- Socket on the end of a shaft that drives a loose centre shaft between gearbox and axle, while the chassis flexes.
- Datum: the bearing face that the cup stands against, along the shaft.
- Shaft: 6 mm, ends at 12 mm, with a 2 mm cross hole at 6.5 mm. Only the bearing's inner ring, 7.9 mm outside, may be touched.
- Centre shaft: an 8 mm ball, its middle at 16.6 mm, with a hardened cross pin 2.5 mm thick and 12 mm long. It tilts slightly and floats endways. A rubber ring, 8 mm outside and 2 mm thick, cushions it.
- A steering link's ball sweeps below, 7 mm from the axis, at about 8 mm from the datum.
- Torque: 1.5 N m at most, either way.
- Dust, little grease. 160 a year.

The pin's ends slide under load in an open slot, and that decides the material. At 1.5 N m each end presses with about 150 N on less than 2 mm of wall. I use 42CrMo4, hardened to 42 HRC and blackened.

The slot is 2.6 mm wide and 8.5 mm deep, which leaves 0.85 mm behind the pin for float. The ball runs in an 8.1 mm bore. The shaft's end lies flush with this bore's floor, and the rubber ring rests there.

The outside is stepped. An 8 mm nose meets the bearing's inner ring. The neck is 10 mm, so the steering ball passes with 2 mm to spare. The mouth is 12 mm, as wide as the pin is long. A 2 mm spring pin holds the cup: 1.5 N m puts 250 N on each of its shear planes, against about 1,400 N. Turning makes all but the slot and the cross hole.

The part in CadQuery (millimetres):

```python
"""Drive cup."""

import cadquery as cq

DRIVE_CUP_PIN, DRIVE_CUP_FLOOR, DRIVE_CUP_L, DRIVE_CUP_BORES, DRIVE_CUP_SLOT = 6.5, 12, 23, (6.02, 8.1), (2.6, 8.5)  # from its nose; the slot's width and depth
DRIVE_CUP = [(8, 0), (8, 1.5), (10, 2), (10, 10), (12, 11), (12, DRIVE_CUP_L - 0.3), (11.4, DRIVE_CUP_L)]  # its nose touches a bearing's inner ring only, and the tie rods pass under its neck


def turned(points):
    """A solid of revolution about z, through (diameter, z) corners."""
    section = cq.Workplane("XZ").polyline([(d / 2, z) for d, z in points]).close()
    return section.revolve(360, (0, 0), (0, 1))


(shaft, ball), (width, depth) = DRIVE_CUP_BORES, DRIVE_CUP_SLOT

# the stepped bore, from the top down, with a chamfer at each mouth
bore = [
    (ball + 0.8, DRIVE_CUP_L),
    (ball, DRIVE_CUP_L - 0.4),
    (ball, DRIVE_CUP_FLOOR),
    (shaft, DRIVE_CUP_FLOOR),
    (shaft, 0.3),
    (shaft + 0.6, 0),
]
slot = cq.Workplane("XY", origin=(0, 0, DRIVE_CUP_L - depth)).box(14, width, depth, centered=(True, True, False))
pin = cq.Workplane("YZ", origin=(0, 0, DRIVE_CUP_PIN)).circle(2 / 2).extrude(7, both=True)

result = turned(DRIVE_CUP + bore).cut(slot).cut(pin)
```
